We need the left arm that carries one end of a cable bar behind a rack panel: 20,000 a year, indoors. Datum: its upright pivot, at the face that carries the bar; with the arm open, a is forward, b outboard, c up. A 3.5 mm rivet tail is set underneath.

The bar puts 20 N down at a −12. Its pivot plate lies at c 1 to 3, with an edge at b −7, a −3 to 13.5, that must stop the arm open. The bar's end reaches b 13.5. Folded through 90°, the arm must rest on the bar's front, 14.3 from the axis.

The panel offers an upright 1.5 mm plate at b 20.1: a prong from c 9.3 to 19.6, notched down to c 18, and a toe below, notched down to c 2.7. Both notches span a 96.3 to 98.4. The arm drops in from 1.6 above, pressed by a spring at c 24.5. A rack post starts at b 24. The frame's lower flange has its top at c −7.55 and runs forward from a 89.9.

The cable load makes 20 × 110 = 2,200 N·mm at the panel, which two notches about 15 mm apart take as 150 N each. That settles the hook. It is folded outward from the arm's web, with a 3 x 11 mm slot over the prong. The strip below the slot, 4 x 1.5 mm, sees 150 × 3.1 / 1.5 mm³ ≈ 310 MPa. I therefore choose S355, which yields at 355.

The web's top edge stands 26 mm above the foot's underside at the hook, where the moment is greatest, and drops to 10 mm towards the pivot. Two pressed ribs 1.2 mm high stiffen the tall part. The hook ends 0.7 mm short of the post.

A foot folded inward carries the pivot in a 3.8 mm hole. A lug bent up from it, 12 mm wide, meets the edge at b −7 and stops the arm square. The web stands 14.3 mm from the axis, so it rests on the bar when folded and clears its end by 0.8 mm when open. A progressive die makes it; powder protects it.

CAD program (CadQuery, mm):

```python
"""Left arm. The origin is on the pivot, under the foot: x = a, y = -b, z = c + 1.5."""

import cadquery as cq

T = 1.5
BEND_R = 1.2
BEND = BEND_R + T
RELIEF, RELIEF_IN, RELIEF_R = 1.5, 0.8, 0.7  # width, reach past the bend, radius
CORNER_R = 0.8
ARM_Y = 14.3  # front flange and folded arm, from the pivot
LEAF_X = 7  # the leaf's free edge, past the pivot
HEEL, ARM_L = 16, 98.4  # makes the panel 125.5 deep
LOW_H, TALL_H, RAMP_X, RAMP_R = 10, 26, (45, 56.5), 3
TAB_X, TAB_H, TAB_R = (71, 94.5), 5, 2
RIBS = [(49.5, 9.4), (60.5, 20.5)]  # start and height
RIB_END, RIB_W, RIB_H = 90.5, 5, 1.2
HEEL_SLIT = 11.5
HOOK_Z, HOOK_L, HOOK_R = 4.5, 7.5, 1.5
HOOK_SLOT, HOOK_SLOT_AT = (3, 11), (4.3, 14)  # out from the web, and up; a thickness clear of the bend
FOOT_W = 9  # at the tab
STOP_X, STOP_H = (6, 18), 4.5
TAIL_HOLE = 3.8
OUTSIDE, FOOT_Y, FOOT_END, HOOK_X = -ARM_Y - T, LEAF_X - BEND_R, TAB_X[0] - RELIEF, ARM_L - BEND
FOOT = [(FOOT_END, OUTSIDE + FOOT_W, 2), (STOP_X[1], FOOT_Y), (-HEEL, FOOT_Y, 2)]
WEB_TAB = [(FOOT_END, BEND + RELIEF_IN, RELIEF_R), (TAB_X[0], BEND + RELIEF_IN, RELIEF_R), (TAB_X[0], -TAB_H, TAB_R), (TAB_X[1], -TAB_H, TAB_R),
           (TAB_X[1], HOOK_Z, CORNER_R)]
WEB_BACK = [(RAMP_X[1], TALL_H, RAMP_R), (RAMP_X[0], LOW_H, RAMP_R), (-HEEL, LOW_H, CORNER_R), (-HEEL, BEND + RELIEF, CORNER_R),
            (HEEL_SLIT - HEEL, BEND + RELIEF, RELIEF_R), (HEEL_SLIT - HEEL, BEND, RELIEF_R)]


def outline(corners):
    """Polygon whose corners may carry a radius as their third number."""
    points = [c[:2] for c in corners]
    face = cq.Sketch().polygon(points + points[:1])
    for c in corners:
        if len(c) == 3:
            corner = cq.selectors.NearestToPointSelector((c[0], c[1], 0))
            face = face.reset().vertices(corner).fillet(c[2])
    return face.reset()


# foot
foot_section = outline([(OUTSIDE, 0, BEND), (FOOT_Y, 0), (FOOT_Y, T), (-ARM_Y, T, BEND_R), (-ARM_Y, LOW_H), (OUTSIDE, LOW_H)])
foot_plan = outline([(-HEEL, OUTSIDE), (FOOT_END, OUTSIDE), *FOOT]).circle(TAIL_HOLE / 2, mode="s").reset()
arm = (
    cq.Workplane("YZ", origin=(-HEEL, 0, 0))
    .placeSketch(foot_section)
    .extrude(HEEL + FOOT_END)
    .intersect(cq.Workplane("XY").placeSketch(foot_plan).extrude(BEND))
)

# this lug meets the bar's leaf when the arm stands square
stop_section = outline([(0, 0), (LEAF_X + T, 0, BEND), (LEAF_X + T, STOP_H), (LEAF_X, STOP_H), (LEAF_X, T, BEND_R), (0, T)])
stop = cq.Workplane("YZ", origin=(STOP_X[0], 0, 0)).placeSketch(stop_section).extrude(STOP_X[1] - STOP_X[0])

# web, with the tab that runs in over the frame's lower flange
web_face = outline([(FOOT_END, BEND), *WEB_TAB, (HOOK_X, HOOK_Z), (HOOK_X, TALL_H), *WEB_BACK])
web = cq.Workplane("XZ", origin=(0, -ARM_Y, 0)).placeSketch(web_face).extrude(T)

# hook, whose slot goes over the fork's prong
hook_section = outline([(HOOK_X - 1, OUTSIDE), (ARM_L - T, OUTSIDE, BEND_R), (ARM_L - T, OUTSIDE - HOOK_L),
                        (ARM_L, OUTSIDE - HOOK_L), (ARM_L, -ARM_Y, BEND), (HOOK_X - 1, -ARM_Y)])
hook = (
    cq.Workplane("XY", origin=(0, 0, HOOK_Z))
    .placeSketch(hook_section)
    .extrude(TALL_H - HOOK_Z)
    .faces("<Y")
    .edges("|X")
    .fillet(HOOK_R)
)
hook_slot = cq.Workplane("XY", origin=(ARM_L, OUTSIDE - HOOK_SLOT_AT[0], HOOK_SLOT_AT[1])).box(2 * T, *HOOK_SLOT)

arm = arm.union(stop).union(web).union(hook).cut(hook_slot)

for x, z in RIBS:  # pressed ribs
    rib = (
        cq.Workplane("XZ", origin=((x + RIB_END) / 2, OUTSIDE, z))
        .slot2D(RIB_END - x, RIB_W)
        .extrude(RIB_H, taper=45)
    )
    arm = arm.union(rib).cut(rib.translate((0, T, 0)))

result = arm
```
